This piece couples the end of a robot's roll shaft to the wrist housing, and also holds a bearing far inside that housing.

Datum is the shaft's end face: 110 mm across, a 70 mm pilot bore 7 mm deep, twelve tapped M8 on a 90 mm circle and a 6 mm dowel at 45 mm radius, midway between two of them. Two of the twelve lie on the horizontal; the dowel stands 15° above it, on the left as one looks ahead. The wrist housing's face lies 20 mm ahead. It has a 112 mm pilot bore 7 mm deep, eight tapped M8 at 68 mm radius, at ±14° and ±42° about the horizontal on each side, and a 6 mm dowel at that radius on the horizontal, also on the left. Behind this bore the housing is 102 mm wide inside.

A 35 x 55 x 10 mm bearing sits 92 to 102 mm from the datum; its 35 mm shaft passes through. Two rubber pads, 80 x 30 mm with M6 screws 44 mm apart, sit above and below, 66 mm from the axis, with their long sides across it. They are centred 10 mm ahead of the datum, so each reaches 5 mm over the housing, which has flats at the same height.

Peak torque is 2,060 N m, with 970 N m of static bending. Screws are class 12.9. Yearly need: 1,000.

Two bolt circles and a deep bearing must share one axis, which suits a piece turned from C45 bar with the bearing seat ground.

The disc is 156 mm across and 20 mm thick. Spigots of 70 and 112 mm centre it on the shaft and in the housing. The twelve shaft screws sit in counterbores, so their heads stay below the front spigot's face. They grip with 12 × 29 kN × 0.15 × 0.045 m = 2,350 N m; the eight outer ones, on a larger radius, reach about the same. Both exceed the peak torque, and the dowels only set the angle.

A 70 mm snout runs forward to 102 mm and carries the bearing in its end. Its 46 mm bore clears the 35 mm shaft and leaves a shoulder behind the bearing. Flats are cut at 66 mm above and below, with tapped M6 holes, to seat the rubber pads.

The part in build123d (millimetres):

```python
"""Wrist flange. z runs ahead from the shaft's end face, x points left and y up."""

import math
from collections import namedtuple
from build123d import *

def polar(radius, angle, centre=(0, 0)):
    return centre[0] + radius * math.cos(math.radians(angle)), centre[1] + radius * math.sin(math.radians(angle))


def ring(d, count, start=0, centre=(0, 0)):
    """Evenly spaced points on a bolt circle."""
    return [polar(d / 2, start + k * 360 / count, centre) for k in range(count)]


Bolts = namedtuple("Bolts", "points m length grip norm", defaults=["ISO4762"])  # grip: what lies under the head
Round = namedtuple("Round", "start outside inside", defaults=[()])  # steps: (diameter, z at which it ends)
PITCH = {3: 0.5, 4: 0.7, 5: 0.8, 6: 1, 8: 1.25, 10: 1.5, 12: 1.75, 16: 2, 20: 2.5}
CLEARANCE = {3: 3.4, 4: 4.5, 5: 5.5, 6: 6.6, 8: 9, 10: 11, 12: 13.5, 16: 17.5, 20: 22}
COUNTERBORE = {5: 10, 6: 11, 8: 15, 10: 18, 12: 20, 16: 26, 20: 33}
LEAD = 0.8  # lead-in chamfer of seats and spigots
TIGHT = 0.02  # mean interference of a bearing's ring, on a ground journal or in a ground or fine-bored seat
SLIP, MILLED_SLIP = 0.04, 0.12  # play of a pilot in a ground or bored seat and in a milled one, taken off the spigot
SMALL_DOWEL = (6, 16)
DOWEL_ROOM = 5
MARK = (3.4, 2)  # witness marks: a spot on each side of a joint, in line at the axis's zero
SMALL_PAD_SCREWS = Bolts([(-22, 0), (22, 0)], 6, 12, 4, "ISO7380")
NECK_BOLTS, NECK_DOWEL = Bolts(ring(90, 12), 8, 30, 16), [polar(45, 15)]
WRIST_FLANGE_D = 156
PAD_FLAT = 66
WRIST_FLANGE = Round(-5, [(70 - SLIP, 0), (WRIST_FLANGE_D, 20), (112 - MILLED_SLIP, 26), (70, 102)], [(46, 92), (55 - TIGHT, 102)])
WRIST_BOLTS = Bolts([polar(68, a + b) for a in (0, 180) for b in (-42, -14, 14, 42)], 8, 30, 20)
WRIST_DOWEL = [(68, 0)]
WAYS = {"+X": (1, 0, 0), "-X": (-1, 0, 0), "+Y": (0, 1, 0), "-Y": (0, -1, 0), "+Z": (0, 0, 1), "-Z": (0, 0, -1)}
BOTH_SIDES = (("-Y", -1), ("+Y", 1))
HERE = Location()
CUT = Mode.SUBTRACT
STANDING, HANGING = (Align.CENTER, Align.CENTER, Align.MIN), (Align.CENTER, Align.CENTER, Align.MAX)


def side(way, level, u=0, v=0):
    """A place on the face that looks along way; u and v lie on the two other axes, in the order x, y, z."""
    origin = [u, v]
    origin.insert("XYZ".index(way[1]), level)
    return Plane(tuple(origin), x_dir=(0, 1, 0) if way[1] == "X" else (1, 0, 0), z_dir=WAYS[way]).location


def spots(way, level, points, centre=(0, 0)):
    return [side(way, level, u + centre[0], v + centre[1]) for u, v in points]


def radial(d, z, angles):
    return [Rot(0, 0, a) * side("+X", d / 2, 0, z) for a in angles]


def outline(points):
    """A sketch through (u, v) corners; a third number rounds that corner."""
    area = sum(a[0] * b[1] - a[1] * b[0] for a, b in zip(points, points[1:] + points[:1]))
    with BuildSketch() as sketch:
        Polygon(*[p[:2] for p in points[:: 1 if area > 0 else -1]], align=None)
        for p in points:
            if len(p) > 2:
                fillet(sketch.vertices().sort_by_distance((p[0], p[1], 0))[0], p[2])
    return sketch.sketch


def spin(points, at=HERE, mode=Mode.ADD):
    """Revolves a half section of (r, z) about the z of a place."""
    revolve(at * (Plane.XZ * outline(points)), Axis.Z.located(at), mode=mode)


def half_section(start, outside, inside=(), edge=LEAD):
    """The (r, z) corners of a stepped round body, with all its outer corners chamfered."""

    def corners(steps):
        levels = [start] + [z for _, z in steps]
        return [(d / 2, z) for (d, _), pair in zip(steps, zip(levels, levels[1:])) for z in pair]

    raw = list(dict.fromkeys(corners(outside) + corners(inside or [(0, outside[-1][1])])[::-1]))
    points = []
    for before, corner, after in zip(raw[-1:] + raw, raw, raw[1:] + raw[:1]):
        a, p, b = Vector(before), Vector(corner), Vector(after)
        size = min(edge, round((p - a).length / 3, 1), round((b - p).length / 3, 1))
        if size and corner[0] > 0 and (p - a).cross(b - p).Z > 0:
            points += [tuple(p + (q - p).normalized() * size)[:2] for q in (a, b)]
        else:
            points.append(corner)
    return points


def turned(start, outside, inside=(), at=HERE, mode=Mode.ADD, edge=LEAD):
    spin(half_section(start, outside, inside, edge), at, mode)


def post(places, d, height, mode=Mode.ADD):
    with Locations(*places):
        Cylinder(d / 2, height, align=STANDING, mode=mode)


def drill(places, d, depth):
    with Locations(*places):
        Cylinder(d / 2, depth, align=HANGING, mode=CUT)


def tap(way, level, bolts, centre=(0, 0), depth=None, at=HERE):
    """The tapped holes of a bolted joint; blind ones run three and a half pitches past the tip."""
    drill([at * p for p in spots(way, level, bolts.points, centre)], bolts.m, depth or bolts.length - bolts.grip + 3.5 * PITCH[bolts.m])


def clear(way, level, bolts, thick=None, centre=(0, 0)):
    """The plain holes of a bolted joint, from the joint's face outward, with the seats of the heads."""
    thick = thick or bolts.grip
    places = spots(way, level, bolts.points, centre)
    post(places, CLEARANCE[bolts.m], thick, CUT)
    heads = [p * Pos(0, 0, bolts.grip) for p in places]
    if bolts.norm == "ISO10642":
        with Locations(*heads):
            Cone(bolts.m / 2, 1.12 * bolts.m, 0.62 * bolts.m, align=HANGING, mode=CUT)
    elif thick > bolts.grip:
        post(heads, COUNTERBORE[bolts.m], thick - bolts.grip, CUT)


def dowel_holes(way, level, points, dowel):
    drill(spots(way, level, points), dowel[0], dowel[1] / 2 + DOWEL_ROOM)


WRIST_PADS = [side(way, s * PAD_FLAT, 0, 10) for way, s in BOTH_SIDES]

with BuildPart() as piece:
    turned(*WRIST_FLANGE)
    clear("+Z", 0, NECK_BOLTS, 26)
    clear("-Z", 20, WRIST_BOLTS)
    dowel_holes("-Z", 0, NECK_DOWEL, SMALL_DOWEL)
    dowel_holes("+Z", 20, WRIST_DOWEL, SMALL_DOWEL)
    drill(radial(WRIST_FLANGE_D, 5, [180]), *MARK)
    for pad in WRIST_PADS:
        with Locations(pad):
            Box(120, 30, 20, align=STANDING, mode=CUT)
        tap("+Z", 0, SMALL_PAD_SCREWS, at=pad)

result = piece.part
```
